Here is the first gear of a small toy gearbox, 100,000 a year. Measure along the shaft from the motor's front face.

The shaft is plain, 0.8 mm across, and ends at 3.4 mm. A bearing boss on the motor stands out to 0.3 mm. From 0 to 1.2 mm the shaft passes through a plate with a 3.6 mm hole.

The mating wheel has 30 teeth of module 0.3 at 20°, profile shift -0.3. It lies from 1.5 to 3.0 mm, with its axis 5.7 mm from yours. The stage must reduce 3.75 to 1.

The motor runs at about 9,000 rpm and stalls below 0.6 N mm. A child who jerks the driven end can send back up to 1.7 N mm. It should run quietly, and there is no room for a set screw.

The ratio asks for 8 teeth. So few would be undercut and weak, so the profile is shifted out by 0.3, which matches the wheel's shift and keeps the 5.7 mm centre distance. The worst jerk puts 1.7 / 1.2 = 1.4 N on a tooth. The teeth are 0.40 mm thick at the root, which gives a form factor of about 0.19 with the load at the tip. Over 1.5 mm of face that is some 16 MPa, easy for moulded nylon 6, which also runs quietly.

The teeth are 2 mm long and overlap the wheel at both ends. Under their roots only about 0.46 mm of wall is left round the bore. So a collar 3.1 mm across and 0.95 mm long stands behind them, inside the plate's hole, and adds grip where the wall is thick. It ends 0.1 mm off the motor's boss.

The bore holds by three lands at 0.72 mm diameter, with 0.9 mm between them. The lands crush and the wall bends, so the press fit forgives scatter in the moulding. A chamfer leads the shaft in.

The model, in build123d:

```python
"""Motor pinion.

Its origin is on the shaft's axis, at the teeth's end toward the motor, 1.35 mm from the motor's front face; +z points to the shaft's tip.
PINION_X is measured from a point 4.8 mm behind the motor's front face.
"""

import functools
import math
from build123d import *

DRAFT = 1.5
PLAY = 0.05
SHAFT_D = 0.8
CRUSH, LAND = 0.08, 50  # a lobed bore: the interference on its three lands, and the degrees of each
MODULE, PRESSURE, SHIFT, BACKLASH = 0.3, 20, 0.3, 0.08
PINION_TEETH = 8
PINION_X = (6.15, 8.15)
PINION_COLLAR = (3.1, 0.95)


def polar(radius, angle, origin=(0, 0)):
    return origin[0] + radius * math.cos(math.radians(angle)), origin[1] + radius * math.sin(math.radians(angle))


def lean(height, angle=DRAFT):
    return height * math.tan(math.radians(angle))


def post(x, y, d, z0, z1, angle=0.0):
    """A round post or hole of diameter d at z0, narrowing toward z1."""
    plane = Plane((x, y, z0), x_dir=(1, 0, 0), z_dir=(0, 0, z1 - z0))
    height = abs(z1 - z0)
    return Solid.make_cone(d / 2, d / 2 - lean(height, angle), height, plane) if angle else Solid.make_cylinder(d / 2, height, plane)


def lead_in(x, y, d, z, way, size=0.2):
    """The chamfer at the mouth z of a hole that runs on toward way."""
    return post(x, y, d + 2 * size, z, z + way * (size + d / 8), 45)


def lobed_bore(d):
    """Grips a shaft of diameter d on three lands, one of them on +y. The lands crush and the wall bends between them.."""
    with BuildSketch() as bore:
        Circle(d / 2 + PLAY)
        with PolarLocations(0, 3, 90):
            Polygon((0, 0), polar(d, -LAND / 2), polar(d, LAND / 2), align=None, mode=Mode.SUBTRACT)
        Circle((d - CRUSH) / 2)
    return bore.sketch


def teeth(count):
    """An involute spur gear with a tooth on +x; pinions are shifted out, wheels in."""
    shift, angle = (SHIFT if count < 17 else -SHIFT), math.radians(PRESSURE)
    pitch = MODULE * count / 2
    base, root, tip = pitch * math.cos(angle), pitch - MODULE * (1.25 - shift), pitch + MODULE * min(1 + shift, 1.15)
    involute = lambda a: math.tan(a) - a
    half = lambda r: math.degrees((math.pi / 2 + 2 * shift * math.tan(angle) - BACKLASH / MODULE / 2) / count + involute(angle) - involute(math.acos(min(base / r, 1))))
    start = max(base, root)
    with BuildSketch() as gear:
        with BuildLine():
            for k in range(count):
                at = 360 * k / count
                for side in (-1, 1):
                    ThreePointArc(*[polar(r, at + side * half(r)) for r in (start, (start + tip) / 2, tip)])
                    if start > root:
                        Line(polar(root, at + side * half(root)), polar(start, at + side * half(start)))
                Line(polar(tip, at - half(tip)), polar(tip, at + half(tip)))
                Line(polar(root, at + half(root)), polar(root, at + 360 / count - half(root)))
        make_face()
    return gear.sketch


@functools.cache
def make_motor_pinion():
    length = PINION_X[1] - PINION_X[0]
    with BuildPart() as pinion:
        extrude(teeth(PINION_TEETH), length, dir=(0, 0, 1))
        add(post(0, 0, PINION_COLLAR[0], 0, -PINION_COLLAR[1]))
        extrude(lobed_bore(SHAFT_D), length, both=True, mode=Mode.SUBTRACT)
        add(lead_in(0, 0, SHAFT_D, -PINION_COLLAR[1], 1, 0.15), mode=Mode.SUBTRACT)
    return pinion.part


result = make_motor_pinion()
```
